- The rear panel of a robot's base, where the one cable from the control cabinet plugs in. Measure from the centre of the base's opening, which is 134 × 100 mm.
- Main socket: a bought housing with a 140 × 43 mm flange. It needs a 112 × 35 mm cut-out and four M4 screws at 130 × 32 mm.
- Backup battery pack: 103 × 38 mm as seen from behind. It must come out to the rear, under a cover of its own, while the socket stays plugged in.
- A protective earth lead ends on the panel.
- Users pull on the cable and kick the plug.
- The base stands in oily, gritty air; one panel per robot, 400 a year.

Socket and batteries have to part company, so the plate has two windows, one above the other. The socket's is centred 25 mm above the middle. The battery's is 25 mm below and measures 108 × 40 mm, which lets the pack through with 1 mm above and below. A 12.5 mm bridge remains between them.

I use 4 mm S235, laser cut. That thickness gives an M4 thread nearly six turns, so socket, battery cover and earth screw into the plate itself and need no loose nuts behind it.

The outline is 166 × 116 mm, which overlaps the opening by 16 mm at the sides and 8 mm above and below. Six M5 screws along the two sides take the cable's pull into the base. After drilling and tapping in a jig the plate is tumbled and painted, with threads and earth point masked so that the earth meets bare metal.

The part in FreeCAD (millimetres):

```python
"""Connector plate."""

import FreeCAD as App
import Part
from FreeCAD import Vector

PANEL_W, PANEL_H, PANEL_T = 166, 116, 4  # connector plate
SOCKET_AT = (0, 25)
SOCKET_CUTOUT = (112, 35)
SOCKET_PITCH = (130, 32)
EARTH_AT = (-61.5, 25)
HATCH_AT = (0, -25)
HATCH_CUTOUT = (108, 40)
HATCH_PITCH = (123, 34)
SCREW_CLEAR = 5.5  # M5
TAPPED = 4  # M4


def rounded_block(size, radius, at=(0, 0)):
    """A block as thick as the plate, centred on at, with rounded upright edges."""
    w, h = size
    block = Part.makeBox(w, h, PANEL_T, Vector(at[0] - w / 2, at[1] - h / 2, 0))
    upright = [e for e in block.Edges if e.BoundBox.ZLength > PANEL_T / 2]
    return block.makeFillet(radius, upright)


def round_holes(places, d):
    return [Part.makeCylinder(d / 2, PANEL_T, Vector(x, y, 0)) for x, y in places]


PANEL_SCREWS = [(i * (PANEL_W / 2 - 8), j * (PANEL_H / 2 - 14)) for i in (-1, 1) for j in (-1, 0, 1)]


def corners(pitch, at=(0, 0)):
    return [(at[0] + i * pitch[0] / 2, at[1] + j * pitch[1] / 2) for i in (-1, 1) for j in (-1, 1)]


SOCKET_TAPS = corners(SOCKET_PITCH, SOCKET_AT)
HATCH_TAPS = corners(HATCH_PITCH, HATCH_AT)

plate = rounded_block((PANEL_W, PANEL_H), 5)
cutouts = [rounded_block(SOCKET_CUTOUT, 2, SOCKET_AT), rounded_block(HATCH_CUTOUT, 1, HATCH_AT)]
holes = round_holes(PANEL_SCREWS, SCREW_CLEAR) + round_holes(SOCKET_TAPS + HATCH_TAPS + [EARTH_AT], TAPPED)

result = plate.cut(cutouts + holes)
Part.show(result)
```
